This is the visible front of a toy tank's camera head, 50,000 a year. It closes a housing about 47 mm wide and 26 mm high whose front edge leans back 23.5° and is bowed to about 110 mm radius. Positions are from the lens axis, depths forward from the front of a lamp board. The housing's bottom is 11.6 mm below the lens axis, and the leaning surface of its front edge crosses that axis at 11.5 mm. The lens barrel is 7.6 mm across up to 14 mm, then the lens is 6.4 mm up to 15.2 mm. Five 5 mm infrared lamps look straight ahead at (0, 10), (±8.3, 5.7) and (±12.4, 0) mm, with their round tips at 8.6, 10 and 11.4 mm. A microphone in a rubber sleeve, 4.6 mm across and 3 mm long, sits 7.2 mm below the lens with its front at 13 mm, and must hear outside sound, not the motors. Board, camera and two forks of the housing are clamped to this part by two 2 mm tapping screws at (±17.5, -5.3) mm. Children will poke it.

The face leans, but lens and lamps look level. So I draw the mould along the lens axis and not square to the skin: every hole then comes out without slides. It is ABS with a 1.7 mm wall that follows the housing's lean and bow.

The lens gets a 6.6 mm bore in a raised, rounded collar that stands 0.5 mm in front of the lens and takes the knocks of anything broad or flat. A child's fingertip bulges further in than that and still touches the glass; its push goes through the barrel to the camera and its two screws. Behind it the bore opens to 8.6 mm for the barrel. The lamp holes are 5.1 mm, so the 5 mm lamps pass. Little more than their round tips reaches into the holes, so the holes don't locate them: their legs do, and the lamps must be soldered straight and at their right heights.

The microphone sits in a cup, 6.5 mm outside and 2 mm deep. Its 4.54 mm bore pinches the sleeve by 0.06 mm and seals it to a 1.8 mm port, so sound from inside the housing is kept off. Two long bosses reach back to the board's front. Board, forks and camera are clamped against them by the same two screws, so the camera is located from this part and the lens stays in line with its bore.

The part in FreeCAD (millimetres):

```python
"""Face of the pod, the camera head's housing. Sizes on the XZ plane count forward, along -y.

z is up. The lens axis lies at x = 0, z = 74.6, and the lamp board's front at y = -117.5.
"""

import FreeCAD as App
import Part
from FreeCAD import Vector
import math

SIDES = (1, -1)
CORE_DRAFT = 0.6  # ribs and bosses
BIG, SMALL = 2.6, 2.0
BOSS = {BIG: 5.4, SMALL: 4.2}
PILOT = {BIG: 2.05, SMALL: 1.6}
SPINE = [(-142, 80.3, 21, 13.4), (-125, 88.5, 23.4, 14.4), (-110, 93.3, 25.4, 14.4), (-94, 96.7, 26.6, 14.4), (-78, 98.8, 26.8, 14.3),
         (-62, 99.9, 26.4, 14.1), (-44, 100.1, 25.2, 13.7), (-22, 99.7, 22.8, 13.3), (2, 98.6, 20, 13), (18, 97, 17.2, 12.4),
         (34, 94.2, 14.2, 10.8), (49, 89.8, 12, 9), (66, 83.2, 12, 9), (84, 75.2, 12, 9)]
POD_PLAN = [(0, -136.9, 95), (22.4, -132.4, 2.5), (27.4, -101, 150), (27.2, -66, 200), (25.9, -45.6, 2.5), (0, -20, 16)]
POD_Z = 63.0
POD_KEEL = [(-48.0, POD_Z), (-24.0, 79.5)]
FACE_FOOT, FACE_LEAN, FACE_R, FACE_WALL = (-134.6, 66.0), 23.5, 110.0, 1.7
LENS_Z, LENS_Y, LENS_BORE, COLLAR_R = 74.6, -133.2, 6.6, 6.9
MIC_PORT_Z = 67.9
MIC_Z, MIC, MIC_REACH, MIC_CUP = 67.4, (4.6, 3.0), 10.0, (6.5, 2.0)  # in its sleeve: across, length; its cup: outside, depth
LAMPS = [(0, 84.6, 0.0), (8.3, 80.3, 1.4), (-8.3, 80.3, 1.4), (12.4, LENS_Z, 2.8), (-12.4, LENS_Z, 2.8)]  # x, z, stand-off
LAMP_BOARD_Y = -117.5
FACE_SCREW = (17.5, 69.3)


def lean(height, degrees):
    return abs(height) * math.tan(math.radians(degrees))


def both(half):
    """A whole outline from its left half."""
    return half + [(-c[0], *c[1:]) for c in half[::-1] if c[0]]


def pair(*spots):
    """Each spot and its mirror image."""
    return [(s * spot[0], *spot[1:]) for spot in spots for s in SIDES]


def outline(corners, inset=0.0, level=0.0):
    """The closed wire through rounded corners, set in by inset."""
    spots = [Vector(c[0], c[1], level) for c in corners]
    hand = math.copysign(1, sum(a.x * b.y - b.x * a.y for a, b in zip(spots, spots[1:] + spots[:1])))
    ends = []
    for k, (spot, corner) in enumerate(zip(spots, corners)):
        come, go = (spot - spots[k - 1]).normalize(), (spots[(k + 1) % len(spots)] - spot).normalize()
        turn = math.atan2(come.cross(go).z, come.dot(go))
        spot = spot + Vector(-come.y - go.y, come.x + go.x, 0) * (hand * inset / (1 + come.dot(go)))
        radius = corner[2] if len(corner) > 2 else 0
        reach = max(radius - inset * math.copysign(1, turn * hand), 0.2) * abs(math.tan(turn / 2)) if radius else 0
        start, end = spot - come * reach, spot + go * reach
        chord, c = (start + end) * 0.5, math.cos(turn / 2)
        ends.append((start, chord + (spot - chord) * (c / (1 + c)), end))
    edges = []
    for (start, middle, end), following in zip(ends, ends[1:] + ends[:1]):
        if (end - start).Length > 1e-6:
            edges.append(Part.Arc(start, middle, end).toShape())
        edges.append(Part.makeLine(end, following[0]))
    return Part.Wire(edges)


def prism(corners, root, tip, draft, inset=0.0):
    """An outline drawn from root to tip along z, narrowing by the draft."""
    return Part.makeLoft([outline(corners, inset, root), outline(corners, inset + lean(tip - root, draft), tip)], True, True)


def turned(profile, at):
    """A profile (radius, level) revolved about the line along y through at (x, z); levels count forward."""
    x, z = at
    points = [Vector(x + radius, -level, z) for radius, level in profile]
    section = Part.Face(Part.makePolygon(points + points[:1]))
    return section.revolve(Vector(x, 0, z), Vector(0, -1, 0), 360)


def post(at, root, tip, d, draft=CORE_DRAFT):
    """A round post, d across at its tip and wider at its root."""
    return turned([(0, root), (d / 2 + lean(tip - root, draft), root), (d / 2, tip), (0, tip)], at)


def bore(at, mouth, end, d, lead=0.3):
    """A straight hole with a lead-in at its mouth."""
    way = math.copysign(1, end - mouth)
    entry = [(d / 2 + lead, mouth - way * 0.02), (d / 2, mouth + way * lead)] if lead else [(d / 2, mouth)]
    return turned([(0, entry[0][1]), *entry, (d / 2, end), (0, end)], at)


def cored(at, mouth, end, d):
    """A deep hole on a tapered core pin, d across at its end."""
    way = math.copysign(1, end - mouth)
    wide = d / 2 + lean(end - mouth, CORE_DRAFT)
    return turned([(0, mouth - way * 0.02), (wide + 0.2, mouth - way * 0.02), (wide, mouth + way * 0.2), (d / 2, end), (0, end)], at)


def pilot(at, mouth, end, size):
    """The hole in which a tapping screw cuts its thread."""
    return cored(at, mouth, end, PILOT[size] + 0.06 - 2 * lean(end - mouth, CORE_DRAFT))


def closed_section(points, foot):
    """A spline closed by a flat foot at that height."""
    a, b = points[0], points[-1]
    corners = [b, Vector(b.x, b.y, foot), Vector(a.x, a.y, foot), a]
    curve = Part.BSplineCurve()
    curve.interpolate(Points=points, Parameters=[float(k) for k in range(len(points))])
    return Part.Wire([curve.toShape(), *(Part.makeLine(p, q) for p, q in zip(corners, corners[1:]))])


def gable(t):
    """The share of its fall that the pod's roof has at t half widths from the crest."""
    curve = lambda t: math.hypot(t, 0.3) - 0.3 + 0.8 * t * t
    return curve(t) / curve(1)


def spine():
    """The gabled body that the pod is cut from."""
    sections = []
    for y, crest, half, fall in SPINE:
        points = [Vector(t * half, y, crest - fall * gable(t)) for t in (n / 5 for n in range(-7, 8))]
        sections.append(closed_section(points, 44))
    return Part.makeLoft(sections, True, False, False, 8)


def pod_sides():
    return prism(both(POD_PLAN), POD_Z - 6, 106, 0.7, -lean(6, 0.7))


def behind_face(inset=0.0):
    """All that lies behind the pod's leaning, bowed face."""
    slope, y = lean(1, FACE_LEAN), FACE_FOOT[0] + inset / math.cos(math.radians(FACE_LEAN))
    bow = FACE_R - math.sqrt(FACE_R ** 2 - 40 ** 2)
    base = Vector(0, -16 * slope, FACE_FOOT[1] - 16)
    corners = [base + Vector(*c, 0) for c in [(40, y + bow), (40, 0), (-40, 0), (-40, y + bow)]]
    edges = [Part.Arc(corners[3], base + Vector(0, y, 0), corners[0]).toShape(),
             *(Part.makeLine(p, q) for p, q in zip(corners, corners[1:]))]
    return Part.Face(Part.Wire(edges)).extrude(Vector(0, 60 * slope, 60))


def under_keel():
    """All that lies under the pod's bottom, which rises toward its tail."""
    (y0, z0), (y1, z1) = POD_KEEL
    rise = (z1 - z0) / (y1 - y0)
    side = [(-200, z0), (y0, z0), (20, z0 + rise * (20 - y0)), (20, 0), (-200, 0), (-200, z0)]
    return Part.Face(Part.makePolygon([Vector(-100, y, z) for y, z in side])).extrude(Vector(200, 0, 0))


def pod_body():
    return spine().common(pod_sides())


MIC_SEAT_Y = LAMP_BOARD_Y - MIC_REACH - MIC[1]


def collar_outline():
    return [(-COLLAR_R, 67), (COLLAR_R, 67), (COLLAR_R, LENS_Z + COLLAR_R, COLLAR_R - 0.05),
            (-COLLAR_R, LENS_Z + COLLAR_R, COLLAR_R - 0.05)]


def lens_room():
    return post((0, LENS_Z), 120, -LENS_Y - 1.5, 8.6, 2)


collar = prism(collar_outline(), 124, -LENS_Y, 1.5, -0.2).rotated(Vector(0, 0, 0), Vector(1, 0, 0), 90)
rim = [e for e in collar.Edges if all(abs(v.Y - LENS_Y) < 1e-3 for v in e.Vertexes) and e.CenterOfMass.z > 68]
collar = collar.makeFillet(1.2, rim)

face = pod_body().common(behind_face()).cut(under_keel())
face = face.fuse(collar).removeSplitter()
face = face.cut([behind_face(FACE_WALL), lens_room()])
# Bosses for the lamp board and camera, and the cup that seals the microphone's sleeve to its port
cup = post((0, MIC_Z), 135, -MIC_SEAT_Y - MIC_CUP[1], MIC_CUP[0])
bosses = [cup, *(post(at, 134, -LAMP_BOARD_Y, BOSS[SMALL]) for at in pair(FACE_SCREW))]
face = face.fuse([boss.common(behind_face(FACE_WALL / 2)) for boss in bosses]).removeSplitter()
holes = [bore((x, z), 136, 120, 5.1, 0) for x, z, _ in LAMPS]
holes += [bore((0, LENS_Z), -LENS_Y, 125, LENS_BORE, 0.3)]
holes += [bore((0, MIC_PORT_Z), 137, 128, 1.8, 0)]
holes += [bore((0, MIC_Z), -MIC_SEAT_Y - MIC_CUP[1], -MIC_SEAT_Y, MIC[0] - 0.06, 0.2)]
face = face.cut(holes + [pilot(at, -LAMP_BOARD_Y, 130.2, SMALL) for at in pair(FACE_SCREW)])

result = face.removeSplitter()
Part.show(result)
```
